Between the rear shell and lid of an outdoor electrical box, a seal must keep out a hose jet (IP65) from -25 °C up to about 61 °C inside, and survive the lid being taken off for service. It lies in a shell groove 4 mm wide at the mouth and 5 mm deep, and a lid tongue 1.2 mm wide enters 1.8 mm along the groove's middle, with screws up to about 150 mm apart. That middle line is symmetrical, 425 mm high with 17 mm corner radii, and is about 175, 205 and 160 mm wide at 50, 153 and 400 mm above its lowest point; 20,000 seals are needed a year.

A joint in the ring would be a place to leak, so the seal is pressed as one endless piece. Silicone stays elastic over the whole range from -25 to 61 °C. It is soft, 30 Shore A, because the lid has to press it across 150 mm between screws.

The section is a plain rectangle, 3.2 mm wide and 4 mm high. With the lid down, the tongue leaves 5 - 1.8 = 3.2 mm above the groove's floor, so it presses in 0.8 mm, or 20%. Midway between screws the lid bows and I estimate about 13%, still to be tested.

Rubber changes shape but hardly changes volume. The 0.3 to 0.4 mm left free on each side gives it somewhere to go when the tongue sinks in. A seal that filled the groove would hold the lid off its stops. The top is flat, so the tongue seals even if the ring lies slightly to one side.

The part in CadQuery (millimetres):

```python
"""Lid seal, lying on z = 0. The lowest point of its middle line is at y = 17.5."""

import math
import cadquery as cq

WALL = 3
HEIGHT = 460
FOOT, HIP, SHOULDER = (91.5, 21), (123, 160), (95, 447)  # corners of the outline
THIGH, FLANK = (109.5, 84), (105, 340)  # points on its side arcs
HIP_R = 350
ROOM_INSET = 22.5
ROOM_R = 12
GROOVE_W = 4
SEAL_W = 3.2
SEAL_H = 4


def circle_through(a, b, c):
    """Centre and radius of the circle through three points; the radius is negative for a clockwise arc."""
    (ax, ay), (bx, by), (cx, cy) = a, b, c
    a2, b2, c2 = ax**2 + ay**2, bx**2 + by**2, cx**2 + cy**2
    d = 2 * (ax * (by - cy) + bx * (cy - ay) + cx * (ay - by))
    x = (a2 * (by - cy) + b2 * (cy - ay) + c2 * (ay - by)) / d
    y = (a2 * (cx - bx) + b2 * (ax - cx) + c2 * (bx - ax)) / d
    return cq.Vector(x, y), math.copysign(math.hypot(ax - x, ay - y), d)


def toward(centre, radius, target):
    """The point of a circle that lies in the direction of the target."""
    return centre + (target - centre).normalized() * abs(radius)


def fillet_centre(side1, side2, depth, corner):
    """The point at a depth inside both side arcs, next to their corner."""
    (c1, r1), (c2, r2) = side1, side2
    r1, r2 = r1 - depth, r2 - depth
    span = (c2 - c1).Length
    along = (c2 - c1).normalized()
    across = cq.Vector(-along.y, along.x)
    a = (r1**2 - r2**2 + span**2) / (2 * span)
    h = math.sqrt(r1**2 - a**2)
    foot = c1 + along * a
    return min(
        (foot + across * h, foot - across * h),
        key=lambda p: (p - cq.Vector(*corner)).Length,
    )


def outline(inset, corner):
    """The box's outline seen from the front, moved in by the inset."""
    left = lambda p: (-p[0], p[1])
    sides = [
        circle_through(left(FOOT), (0, 0), FOOT),
        circle_through(FOOT, THIGH, HIP),
        circle_through(HIP, FLANK, SHOULDER),
        circle_through(SHOULDER, (0, HEIGHT), left(SHOULDER)),
    ]
    fillets = [(FOOT, corner), (HIP, HIP_R - inset), (SHOULDER, corner)]

    # ends and middles of the arcs in turn, up the right side
    points = []
    for (point, radius), side1, side2 in zip(fillets, sides, sides[1:]):
        centre = fillet_centre(side1, side2, inset + radius, point)
        start = toward(side1[0], side1[1] - inset, centre)
        end = toward(side2[0], side2[1] - inset, centre)
        if points:
            points.append(toward(side1[0], side1[1] - inset, (points[-1] + start) * 0.5))
        points += [start, toward(centre, radius, (start + end) * 0.5), end]

    right = [(p.x, p.y) for p in points]
    loop = right + [(0, HEIGHT - inset)] + [left(p) for p in reversed(right)] + [(0, inset), right[0]]
    shape = cq.Workplane("XY").moveTo(*loop[0])
    for middle, end in zip(loop[1::2], loop[2::2]):
        shape = shape.threePointArc(middle, end)
    return shape.close()


def room(grow=0):
    """The sealed room at the shell's rim."""
    return outline(ROOM_INSET - grow, ROOM_R + grow)


def seal_track(width, height):
    outer = room(WALL + (GROOVE_W + width) / 2).extrude(height)
    inner = room(WALL + (GROOVE_W - width) / 2).extrude(height)
    return outer.cut(inner)


result = seal_track(SEAL_W, SEAL_H)
```
